Design the tray that carries the instruments inside a sealed tube of 112.6 mm bore, between two end caps whose inner faces are 333 mm apart. Its top lies 28 mm below the tube's axis. The rear cap offers two M5 screws 25 mm and two 4 mm dowels 12 mm to each side, 33 mm below the axis; the front cap has only the same two dowels. For the first 15 mm at each end the caps narrow the room to 101 mm in diameter, and six screw bosses 60 degrees apart, one of them at the very bottom, reach further in, to an 88 mm circle. Measured from the rear face, it carries circuit boards centred at 67 mm (four M3, 62 x 56 mm apart), a 1.3 kg inertial unit at 171 mm (M5 56 mm behind its centre, 28 mm to each side, and 56 mm ahead; 4 mm dowels 56 mm behind, and 56 mm ahead and 14 mm to the right), and a 410 g battery's holder at 273 mm (four M4, 44 x 56 mm apart). The inertial unit must not be strained when the tray warms. Yearly need: 20.

The inertial unit reads tiny angles, so the tray must hold it from both ends without being squeezed between them. I bolt the tray to the rear cap and let its front end slide on the dowels. It is 332.5 mm long, which leaves a 0.5 mm gap. If it warms 20 degrees more than the tube, it grows by 0.15 mm. At each end one dowel has a round hole and the other a slot that points to it, so the pair never binds.

It is milled from 6061 plate, with the inertial unit's seat cut last, after the stock has relaxed. The tray is 10 mm thick and 76 mm wide. Two ribs underneath, 4 mm wide and 8 mm deep, stiffen it along its length, and three windows between them save weight. The ends narrow to 62 mm, because the full width would foul the caps' 101 mm recess. The ribs stop short of the caps for the same reason.

CAD program (OpenSCAD, mm):

```openscad
// Instrument tray. Its origin is the upper edge of the end that seats on the rear cap; x points to the rear.
// IMU_X, BOARD_X, BATTERY_X and TRAY_WINDOWS are counted to the rear from a point 339 mm (TRAY_X) ahead of that origin.

$fn = 96;
eps = 0.01;

PITCH = [[3, 0.5], [4, 0.7], [5, 0.8], [6, 1], [8, 1.25]];
CORE = [[3, 2.5], [4, 3.3], [5, 4.2], [6, 5], [8, 6.8]];
LEAD = 0.4;  // lead-in of bores and shaft ends
PRESS = 0.02;  // a dowel's or bearing's seat is so much under size, and a dowel's sliding hole so much over
DOWEL_DEPTH = 8;
DOWEL_SLOT = 1;
BODY_L = 345;
CAP_FLOOR = 6;
TRAY_T = 10;
TRAY_W = 76;
TRAY_END_W = 62;
TRAY_END_L = 17;
TRAY_X = BODY_L - CAP_FLOOR;
TRAY_GAP = 0.5;  // it is bolted to the rear cap, and slides on the front cap's dowels as it warms
TRAY_L = TRAY_X - CAP_FLOOR - TRAY_GAP;
TRAY_RIB_W = 4;
TRAY_RIB_H = 8;
TRAY_SCREW_Y = 25;
TRAY_DOWEL_Y = 12;
PIN_D = 4;
TRAY_WINDOWS = [[68, 54], [168, 92], [276, 84]];  // middle and length
TRAY_WINDOW_W = 42;
CORNER_R = 8;
IMU_X = 168;
IMU_BOLTS = [[56, -28], [56, 28], [-56, 0]];
IMU_PINS = [[56, 0], [-56, 14]];
BOARD_X = 272;
BOARD_HOLES = [for (a = [-1, 1], b = [-1, 1]) [a * 31, b * 28]];
BATTERY_X = 66;
CRADLE_SCREWS = [for (a = [-1, 1], b = [-1, 1]) [BATTERY_X + a * 22, b * 28]];

// A plain hole down from the origin, with a lead-in.
module hole(d, depth, lead = 0) {
    translate([0, 0, -depth])
        cylinder(d = d, h = depth + eps);
    if (lead > 0)
        translate([0, 0, -lead])
            cylinder(r1 = d / 2, r2 = d / 2 + lead + eps, h = lead + eps);
}

// A blind tapped hole, drilled three pitches deeper than its thread.
module tapped(m, depth) {
    hole(m, depth);
    hole(lookup(m, CORE), depth + 3 * lookup(m, PITCH));
}

// A hole for the first dowel of a pair, and for the second a slot that points to it.
module dowel_seats(d, depth) {
    translate([0, -TRAY_DOWEL_Y, 0])
        hole(d + PRESS, depth, LEAD);
    hull()
        for (side = [-1, 1])
            translate([0, TRAY_DOWEL_Y + side * DOWEL_SLOT / 2, 0])
                hole(d + PRESS, depth);
}

taper = TRAY_END_L + (TRAY_W - TRAY_END_W) / 2;
edge = [
    [0, TRAY_END_W / 2],
    [-TRAY_END_L, TRAY_END_W / 2],
    [-taper, TRAY_W / 2],
    [taper - TRAY_L, TRAY_W / 2],
    [TRAY_END_L - TRAY_L, TRAY_END_W / 2],
    [-TRAY_L, TRAY_END_W / 2]
];

// The flat outline, with its inner corners rounded.
module outline() {
    offset(r = -CORNER_R) offset(delta = CORNER_R)
        polygon(concat(edge, [for (i = [len(edge) - 1 : -1 : 0]) [edge[i][0], -edge[i][1]]]));
}

module rib() {
    length = TRAY_L - 2 * TRAY_END_L;
    linear_extrude(TRAY_RIB_H + eps)
        hull()
            for (end = [-1, 1])
                translate([end * (length - TRAY_RIB_W) / 2, 0])
                    circle(d = TRAY_RIB_W);
}

module window(length) {
    translate([0, 0, -TRAY_T - TRAY_RIB_H - eps])
        linear_extrude(TRAY_T + TRAY_RIB_H + 2 * eps)
            offset(r = CORNER_R)
                square([length - 2 * CORNER_R, TRAY_WINDOW_W - 2 * CORNER_R], center = true);
}

module tray() {
    difference() {
        union() {
            translate([0, 0, -TRAY_T])
                linear_extrude(TRAY_T)
                    outline();
            for (side = [-1, 1])
                translate([-TRAY_L / 2, side * (TRAY_WINDOW_W + TRAY_RIB_W) / 2, -TRAY_T - TRAY_RIB_H])
                    rib();
        }

        for (w = TRAY_WINDOWS)
            translate([w[0] - TRAY_X, 0, 0])
                window(w[1]);

        for (set = [[5, IMU_X, IMU_BOLTS], [3, BOARD_X, BOARD_HOLES], [4, 0, CRADLE_SCREWS]])
            for (p = set[2])
                translate([set[1] + p[0] - TRAY_X, p[1], 0])
                    hole(set[0], TRAY_T + eps);
        for (p = IMU_PINS)
            translate([IMU_X + p[0] - TRAY_X, p[1], 0])
                hole(PIN_D - PRESS, TRAY_T + eps, LEAD);

        for (side = [-1, 1])
            translate([0, side * TRAY_SCREW_Y, -TRAY_T / 2])
                rotate([0, 90, 0])
                    tapped(5, 12);
        for (end = [[0, 90], [-TRAY_L, -90]])
            translate([end[0], 0, -TRAY_T / 2])
                rotate([0, end[1], 0])
                    dowel_seats(PIN_D, DOWEL_DEPTH);
    }
}

tray();
```
